This shell is one half of a ladder hinge's outer member; the opposite half meets it at the mid-plane, and a disc 98 mm across and 10 mm thick turns between them. With the 10 mm axle as origin and x along the upright, the upright's 55 × 21 mm bore is centred on y = 37, opens at x = 62 and is blocked by a rung at 125.8, with 5 mm rivets at x = 72 and 114, y = 17 and 57. A bush holds the shell's inner face 7.8 mm from the mid-plane, and a lever enters from the front (low y) on a pin with a 4 mm tail at (53, 6). Along a line at 34°, an 8 mm thick pawl rests 39 to 51 mm out and slides 14 mm further, and a spring seat's 6 mm tabs bear outward at 82 mm. The shell passes 218 Nm to the pawl, at 5 kN; 300,000 are needed yearly, for dry outdoor use.

The pawl's 5 kN bears on one edge of its slot. In 2.5 mm sheet that edge gives about 28 mm², so the pressure is near 180 MPa, which suits S355 steel. At this number the shell is blanked, pressed, trimmed and pierced, then zinc plated. Piercing after forming keeps the holes true, and the inside edge radius along the shank is 2 mm, 0.8 of the sheet.

Over the disc the shell is a dome of 44 mm radius, whose rim runs 0.4 mm from the disc's face and guides it. The slot is 8.15 mm wide and ends at 65 mm, where it stops the pawl.

The shank fills the bore with 0.2 mm a side and reaches to the rung. Its last 6.7 mm taper by 10° to find the tube's mouth. The front stays open for the lever, and the front wall begins only 30 mm inside the upright, so its relief cut lies away from the mouth, where bending is greatest.

The part in FreeCAD (millimetres):

```python
"""Outer shell right."""

from math import radians, sin, tan
import FreeCAD as App
import Part
from FreeCAD import Vector

PITCH = 280
RUNGS = 3
RUNG_X = [(k + 0.5) * PITCH for k in range(RUNGS)]
STILE_D, STILE_T, TUBE_R = 58, 24, 3
OFFSET = 37
STILE_START = 62
WALL = 1.5  # of all tubes
FIT, PLAY, GAP = 0.1, 0.2, 0.4  # of loaded pivots and rivets; of other fits; where cut or pressed faces pass each other
TRIM = 0.1  # a trimmed edge that bears on another piece stands back by what the die leaves on it
RUNG = 28
RIVET_D = 5
RIVETS = [(x, OFFSET + y) for x in (72, 114) for y in (-20, 20)]
SHEET = 2.5
FACE = STILE_T / 2 - WALL - PLAY
FRONT, BACK = (OFFSET + k * (STILE_D / 2 - WALL - PLAY) for k in (-1, 1))
SHANK, FRONT_WALL_X = RUNG_X[0] - (RUNG + GAP) / 2 - TRIM, 92  # a shank goes in until it meets the first rung
EDGE_R = 4.5
SKIRT = 10
TIP_X, TIP_R, TIP_ANGLE = 119, 10, 10  # from here a shank narrows all round, to find the tube's mouth
TIP_END, TIP_DROP = SHANK + SKIRT, (SHANK + SKIRT - TIP_X) * tan(radians(TIP_ANGLE))
TIP = [(TIP_X, FRONT, TIP_R), (TIP_END, FRONT + TIP_DROP, 6), (TIP_END, BACK - TIP_DROP, 6), (TIP_X, BACK, TIP_R)]
DOME_R, DOME_EDGE_R, DOME_END = 44, 8, (-5, -20)
DIMPLES, DIMPLE_R, DIMPLE_DEPTH = [(44, 12), (64, 12)], 4, 0.5  # along and beside the pawl's slot
NOSE_X = 3
NOSE_GAP = 1.2
OUTER_BACK = [(STILE_START, BACK, 60), (36, 62, 40), (-63, 37, 5)]
FLAT_Y, RELIEF_Y = OFFSET - STILE_D / 2 + TUBE_R, 13  # the outer shank's front wall and its relief begin past the first rivet
LUG = [(40, -19, 0), (50, -9, 20), (57.5, 3, 5), (60, FLAT_Y, 5), (79, FLAT_Y, 6), (85, RELIEF_Y, 6), (FRONT_WALL_X, RELIEF_Y, 4), (FRONT_WALL_X, 0, 0)]
DISC_R = 49
DISC_FACE = 5
AXLE_D = 10
PIN_TAIL = 4
PAWL_ANGLE = 34
PAWL_T = 8
PAWL_R = 0.5
PAWL_BACK = 51
STROKE = 14
SLOT, SLOT_PLAY, SLOT_R, WINDOW, WINDOW_W = (35, PAWL_BACK + STROKE), 0.15, 3, (72, 82), 7
LEVER_PIVOT = (53, 6)

ORIGIN, X_AXIS, Z_AXIS = Vector(0, 0, 0), Vector(1, 0, 0), Vector(0, 0, 1)


def outline(corners, grow=0):
    """A closed profile from corners (x, y, radius), offset by grow, ready to extrude."""
    points = [Vector(x, y, 0) for x, y, _ in corners]
    bends = []
    for k, (point, (_, _, radius)) in enumerate(zip(points, corners)):
        if radius:
            before = (points[k - 1] - point).normalize()
            after = (points[(k + 1) % len(points)] - point).normalize()
            half = before.getAngle(after) / 2
            reach = radius / tan(half)
            middle = (before + after).normalize() * (radius / sin(half) - radius)
            bends.append((point + before * reach, point + middle, point + after * reach))
        else:
            bends.append((point,))
    edges = []
    for k, bend in enumerate(bends):
        edges.append(Part.LineSegment(bends[k - 1][-1], bend[0]).toShape())
        if len(bend) == 3:
            edges.append(Part.Arc(*bend).toShape())
    face = Part.Face(Part.Wire(edges))
    if grow:
        face = face.makeOffset2D(grow)
    return face


def symmetric(side):
    """A profile from its corners on the +Y side."""
    return outline([(x, -y, r) for x, y, r in side] + side[::-1])


def shank_side(inset):
    """The side view of a shank, with the height that its tip loses, across its whole width."""
    corners = [(-SHANK, -STILE_T, 0), (2 * TIP_END - TIP_X, -STILE_T, 0),
               (2 * TIP_END - TIP_X, FACE - 2 * TIP_DROP, 0), (TIP_X, FACE, TIP_R), (-SHANK, FACE, 0)]
    side = outline(corners, -inset).translated(Vector(0, 0, -SHANK)).extrude(Vector(0, 0, 2 * SHANK))
    return side.rotated(ORIGIN, X_AXIS, 90)


def is_upright(face):
    u, _, v, _ = face.ParameterRange
    return abs(face.normalAt(u, v).z) < 1e-6


def outer_form(inset):
    """The outside of an outer shell before it is trimmed or, set in by the sheet, its inside."""
    height = SKIRT + FACE - inset
    front = [(OUTER_BACK[-1][0], -BACK, 5), (FRONT_WALL_X - 2, -BACK, 5), (FRONT_WALL_X - 2, FRONT, 0.5)]
    form = (
        outline([*front, *TIP, *OUTER_BACK], -inset)
        .translated(Vector(0, 0, -SKIRT))
        .extrude(Vector(0, 0, SKIRT + STILE_T))
        .common(shank_side(inset))
    )
    # the edge that runs all round the top of the upright walls
    rim = [e for f in form.Faces if is_upright(f) for e in f.Edges if e.BoundBox.ZMin > 0]
    form = form.makeFillet(EDGE_R - inset, rim)

    end = Part.makeBox(2 * SHANK, SHANK, height, Vector(DOME_END[0] + inset, DOME_END[1] + inset, -SKIRT))
    dome = Part.makeCylinder(DOME_R - inset, height, Vector(0, 0, -SKIRT)).fuse(end).removeSplitter()
    # the two inner corners where the dome meets its straight end
    upright = [e for e in dome.Edges if e.BoundBox.ZLength > height / 2]
    upright.sort(key=lambda e: e.CenterOfMass.Length)
    dome = dome.makeFillet(1 + inset, upright[:2])
    top = max(dome.Faces, key=lambda f: f.CenterOfMass.z)
    dome = dome.makeFillet(DOME_EDGE_R - inset, top.Edges)

    dimples = [
        Part.makeSphere(DIMPLE_R + inset, Vector(x, y, FACE + DIMPLE_R - DIMPLE_DEPTH)).rotated(ORIGIN, Z_AXIS, PAWL_ANGLE)
        for x, y in DIMPLES
    ]
    return form.common(dome).cut(dimples)


def outer_piercings():
    flank = (PAWL_T + SLOT_PLAY) / 2
    up = Vector(0, 0, STILE_T)
    axle = Part.makeCylinder((AXLE_D + FIT) / 2, STILE_T)
    pivot = Part.makeCylinder((PIN_TAIL + FIT) / 2, STILE_T, Vector(*LEVER_PIVOT, 0))
    rivets = [Part.makeCylinder((RIVET_D + FIT) / 2, STILE_T, Vector(x, y, 0)) for x, y in RIVETS]
    slot = symmetric([(SLOT[0], flank, SLOT_R), (SLOT[1], flank, PAWL_R)]).extrude(up)
    window = symmetric([(x, (WINDOW_W + GAP) / 2, 0.5) for x in WINDOW]).extrude(up)
    pawl = [s.rotated(ORIGIN, Z_AXIS, PAWL_ANGLE) for s in (slot, window)]
    return [axle, pivot, *rivets, *pawl]


def make_outer_shell_right():
    """The rim of its dome guides the inner disc; its walls lie on those of the left shell."""
    nose, beyond = NOSE_X + NOSE_GAP, BACK + SKIRT
    trimmed = (
        outline([*LUG, (SHANK, 0, 0), (SHANK, beyond, 0), (nose, beyond, 0), (nose, 0, 0)])
        .extrude(Vector(0, 0, STILE_T))
        .fuse(Part.makeCylinder(DOME_R + 0.5, STILE_T))
        .removeSplitter()
        .translated(Vector(0, 0, TRIM))
    )
    disc = Part.makeCylinder(DISC_R, 2 * (DISC_FACE + GAP), Vector(0, 0, -DISC_FACE - GAP))
    return (
        outer_form(0)
        .cut(outer_form(SHEET))
        .common(trimmed)
        .cut(disc)
        .cut(outer_piercings())
        .removeSplitter()
    )


result = make_outer_shell_right()
Part.show(result)
```
